- Needed: 1,000,000 a year, for a centrifugal filter.
- Job: back two membranes against 25 bar (310 N each), drain them, and join the filter body to a removable filtrate tube.
- Datum: the tube's rim, z = 0, up positive.
- Body: a blade enters from above and reaches z = −19. Membrane seats face ±X, 2.5 mm from the axis at z = 0, closing 3° a side downwards. Blade ends, with scales that must stay visible, have radius 6.0 mm and 0.5° draft. The flat polycarbonate shoulder at z = 5 is 15.7 mm across; a 46° cone, 5 mm in radius, hangs under it.
- Membranes: 0.25 mm thick, 10.4 mm wide, z = 2.6 to −15.1.
- Tube: polycarbonate, bore 14.65 mm and outside 16.7 mm at the rim, both narrowing 0.5° a side downwards; rim bearing at z = 0 with 560 N. Pulls off by hand, 25 N at most; lasting stress 14 MPa at most.
- Air must leave the tube as filtrate enters.
- Everything fits a 17.2 mm hole.

Polycarbonate welds to a polycarbonate body, stays clear and is stiff enough to back the membranes. Two mould plates without slides suffice if every groove and pocket opens along the axis.

The tapered slot lies 0.21 mm outside the membrane seats, so it presses the 0.25 mm membranes only at the end of travel. Nine half-round grooves, 0.6 mm wide at 1 mm pitch, drain each one; the 0.4 mm lands carry it. Behind stand 1.5 mm walls, each with a 1 mm rib to the outer shell. Four pockets between them, open downwards, avoid thick sections.

A full ring 0.2 mm tight would stretch the tube's rim 1.4%, about 32 MPa. Two opposite pads, 4 mm wide and 10 mm long, spring it oval instead. Elsewhere the spigot is 0.45 mm smaller than the bore, so air rises past it and leaves by two 1 × 0.4 mm vents under the collar. A 0.3 mm ridge on the collar starts the weld.

The part in CadQuery (millimetres):

```python
"""Sleeve."""

import cadquery as cq
from math import radians, tan

WALL = 1
DRAFT = 0.5
EDGE = 0.3
TUBE_D, TUBE_BORE = 16.7, 14.65  # takes the filtrate inside a wall thick enough to fill
COLLAR_D, COLLAR_HEIGHT, SLEEVE_LENGTH, SLEEVE_DRAFT = 16.5, 5, 16, 0.6
COLLAR_BORE, DIRECTOR = 14.1, 0.3  # the energy director melts into the body's shoulder
PAD_WIDTH, SEAT_LENGTH, SEAT_TIGHT, SPIGOT_PLAY = 4, 10, 0.2, 0.45  # friction seat in the tube's mouth
DRAINS, DRAIN_WIDTH, DRAIN_PITCH = 9, 0.6, 1  # half-round grooves behind each membrane
SUPPORT, RIB, SLOT_ROUND, CORING_ROUND = 1.5, 1, 0.15, 0.6  # support walls and the coring behind them
VENT_WIDTH, VENT_DEPTH, VENT_ANGLE = 1, 0.4, 30
CHANNEL, WEDGE = 5, 3  # between the membranes at the tube's rim; degrees a side
BLADE_D = 12
BLADE_PLAY = 0.04
WINDOW_TOP = 1.8
SILL = -14.3
POCKET_DEPTH = 3.7
BLADE_LENGTH = POCKET_DEPTH + WALL - SILL
BORDER = 0.8
SLOT_GAP = 0.21  # from frame to support wall: the wall presses the sealed border lightly, against peeling
SUPPORT_TOP = WINDOW_TOP + BORDER


def rise(run, angle=DRAFT):
    return run * tan(radians(angle))


def spigot_r(z):
    """Outside radius of the sleeve below its collar."""
    return (TUBE_BORE - SPIGOT_PLAY) / 2 + rise(z, SLEEVE_DRAFT)


def frame_x(z):
    """From the axis to a window frame, on which a membrane lies."""
    return CHANNEL / 2 + rise(z, WEDGE)


def blade_r(z):
    """Radius of the blade's narrow edges."""
    return BLADE_D / 2 + rise(z)


# Lies across a window frame: z runs up the frame, x points to the axis
FRAME = cq.Plane(origin=(frame_x(0), 0, 0), xDir=(-1, 0, rise(1, WEDGE)), normal=(rise(1, WEDGE), 0, 1))


def cone(bottom_r, top_r, height, z):
    return cq.Workplane(obj=cq.Solid.makeCone(bottom_r, top_r, height, cq.Vector(0, 0, z)))


def wedge(bottom, top, grow):
    """Front outline of the blade, grown on each side and extruded through the sleeve."""
    right = [(frame_x(z) + grow, z) for z in (bottom, top)]
    outline = right + [(-x, z) for x, z in reversed(right)]
    return cq.Workplane("XZ", origin=(0, BLADE_D, 0)).polyline(outline).close().extrude(2 * BLADE_D)


def sleeve_bore():
    """The collar's recess, the wedge slot and its drain grooves: what the sleeve's wedge core forms."""
    slot = (
        cone(blade_r(-SLEEVE_LENGTH) + BLADE_PLAY / 2, blade_r(COLLAR_HEIGHT) + BLADE_PLAY / 2,
             SLEEVE_LENGTH + COLLAR_HEIGHT, -SLEEVE_LENGTH)
        .intersect(wedge(-SLEEVE_LENGTH, COLLAR_HEIGHT, SLOT_GAP))
        .edges("not(<Z or >Z)").fillet(SLOT_ROUND)
    )
    recess = cone(COLLAR_BORE / 2 - rise(COLLAR_HEIGHT - SUPPORT_TOP, SLEEVE_DRAFT), COLLAR_BORE / 2,
                  COLLAR_HEIGHT - SUPPORT_TOP, SUPPORT_TOP)
    # The rounded mouth leads the membranes in
    bore = slot.union(recess).faces("|Z and (not(<Z or >Z))").edges().fillet(EDGE)
    drains = (
        cq.Workplane(FRAME)
        .workplane(offset=-BLADE_LENGTH)
        .center(-SLOT_GAP, 0)
        .rarray(1, DRAIN_PITCH, 1, DRAINS)
        .circle(DRAIN_WIDTH / 2)
        .extrude(2 * BLADE_LENGTH)
    )
    return bore.union(drains).union(drains.mirror("YZ"))


def coring():
    """Four pockets behind the support walls, open toward the tube. They leave a rib from each wall to the shell."""
    shell, depth = spigot_r(-SLEEVE_LENGTH) - WALL, SLEEVE_LENGTH + SUPPORT_TOP - WALL
    rib_foot, rib_top = RIB / 2, RIB / 2 + rise(depth, SLEEVE_DRAFT)
    rib = (
        cq.Workplane("YZ")
        .polyline([(-rib_foot, -SLEEVE_LENGTH), (rib_foot, -SLEEVE_LENGTH),
                   (rib_top, depth - SLEEVE_LENGTH), (-rib_top, depth - SLEEVE_LENGTH)])
        .close()
        .extrude(BLADE_D)
    )
    quarter = cq.Solid.makeCone(shell, shell - rise(depth, SLEEVE_DRAFT), depth,
                                cq.Vector(0, 0, -SLEEVE_LENGTH), cq.Vector(0, 0, 1), 90)
    return (
        cq.Workplane(obj=quarter)
        .cut(wedge(-BLADE_LENGTH, COLLAR_HEIGHT, SLOT_GAP + SUPPORT))
        .cut(rib)
        .edges("not(<Z or >Z)").fillet(CORING_ROUND)
        .mirror("XZ", union=True)
        .mirror("YZ", union=True)
    )


seat, spigot, end, collar = (TUBE_BORE + SEAT_TIGHT) / 2, spigot_r(0), spigot_r(-SLEEVE_LENGTH), COLLAR_D / 2
seam = (COLLAR_BORE / 2 + collar - EDGE) / 2

pad_top, pad_foot = PAD_WIDTH / 2, PAD_WIDTH / 2 - rise(SLEEVE_LENGTH, SLEEVE_DRAFT)
pad_sides = (
    cq.Workplane("YZ", origin=(-TUBE_D, 0, 0))
    .polyline([(-pad_foot, -SLEEVE_LENGTH), (pad_foot, -SLEEVE_LENGTH), (pad_top, 0), (-pad_top, 0)])
    .close()
    .extrude(2 * TUBE_D)
)
pads = (
    cq.Workplane("XZ")
    .polyline([(end, -SEAT_LENGTH - WALL), (seat - rise(SEAT_LENGTH), -SEAT_LENGTH), (seat, 0), (end, 0)])
    .close()
    .revolve(360, (0, 0, 0), (0, 1, 0))
    .intersect(pad_sides)
)

# Spigot, collar and energy director
sleeve = (
    cq.Workplane("XZ")
    .polyline([
        (0, -SLEEVE_LENGTH),
        (end - EDGE, -SLEEVE_LENGTH),
        (spigot_r(EDGE - SLEEVE_LENGTH), EDGE - SLEEVE_LENGTH),
        (spigot, 0),
        (collar, 0),
        (collar + rise(COLLAR_HEIGHT - EDGE, SLEEVE_DRAFT), COLLAR_HEIGHT - EDGE),
        (collar + rise(COLLAR_HEIGHT, SLEEVE_DRAFT) - EDGE, COLLAR_HEIGHT),
        (seam + DIRECTOR, COLLAR_HEIGHT),
        (seam, COLLAR_HEIGHT + DIRECTOR),
        (seam - DIRECTOR, COLLAR_HEIGHT),
        (0, COLLAR_HEIGHT),
    ])
    .close()
    .revolve(360, (0, 0, 0), (0, 1, 0))
)
# Two long pads guide the tube and spring it oval
sleeve = sleeve.union(pads).cut(sleeve_bore()).cut(coring())
# Air rises round the spigot and leaves by two vents under the collar
vents = (
    cq.Workplane("XY")
    .transformed(rotate=(0, 0, VENT_ANGLE))
    .rect(2 * COLLAR_D, VENT_WIDTH)
    .extrude(VENT_DEPTH)
    .cut(cq.Workplane("XY").circle(spigot).extrude(VENT_DEPTH))
)

result = sleeve.cut(vents)
```
